A delivery robot's 105 kg battery rolls in sideways on two rails. Each rail needs a support across the battery bay, and this is that support.

- It spans between two 40 mm square sill tubes, whose axes are 960 mm apart and whose tops are level. It is welded to them.
- The rail is a steel channel, 936 mm long and 26 mm wide. Its underside must lie 40 mm above the sill tubes' tops, and it is welded on along its length.
- Half the battery rests on each rail through four rollers, spread over 720 mm. Allow for three times its weight in potholes.
- A 10 mm locking pin comes down through the rail 423 mm from the middle, toward the loading side, and ends 4 mm below the rail's underside.
- Damp and road dust; no regular cleaning.
- Two per robot, so 400 a year.

Half the battery at three times its weight is 52.5 x 9.81 x 3 = 1,545 N. Spread over a 928 mm span, it bends the support with 1,545 x 928 / 8 = 179 N m. A 40 x 40 x 2 mm box tube in S235 has a section modulus of about 3,470 mm³, so it sees 52 MPa even without help from the rail.

The 40 mm height also puts the rail at its level with no packing. I saw the tube to 936 mm, the rail's own length. Each end then lies 8 mm on a sill tube, enough to locate it and weld it.

The locking pin would strike the upper wall, so that wall has one 14 mm hole, 423 mm from the middle. It leaves 2 mm all round the pin and sits close to a support, where there is little bending. The hole is drilled in a jig, and the tube is coated with the welded frame.

The part in FreeCAD (millimetres):

```python
"""Bearer."""

import FreeCAD as App
import Part
from FreeCAD import Vector

TUBE, TUBE_WALL, TUBE_R = 40, 2, 4
PACK_Y = -420
CHANNEL_Y = 468
ROLLER_Y, ROLLER_D = (25, 265, 505, 745), 44  # from the pack's front
PACK_PIN_D = 10
PACK_PIN_Y = PACK_Y + ROLLER_Y[0] - (ROLLER_D + PACK_PIN_D) / 2 - 1  # just before the first roller
X, Z = Vector(1, 0, 0), Vector(0, 0, 1)


def rounded_bar(length, size, radius):
    """Square bar along x about its middle, with its long edges rounded."""
    bar = Part.makeBox(length, size, size, Vector(-length / 2, -size / 2, -size / 2))
    return bar.makeFillet(radius, [e for e in bar.Edges if e.BoundBox.XLength > length / 2])


PIN_ROOM = 14


def make_bearer():
    length = 2 * CHANNEL_Y
    tube = rounded_bar(length, TUBE, TUBE_R)
    tube = tube.cut(rounded_bar(length, TUBE - 2 * TUBE_WALL, TUBE_R - TUBE_WALL))
    return tube.cut(Part.makeCylinder(PIN_ROOM / 2, TUBE, X * PACK_PIN_Y, Z))  # the hole clears the tip of a battery bolt


result = make_bearer()
Part.show(result)
```
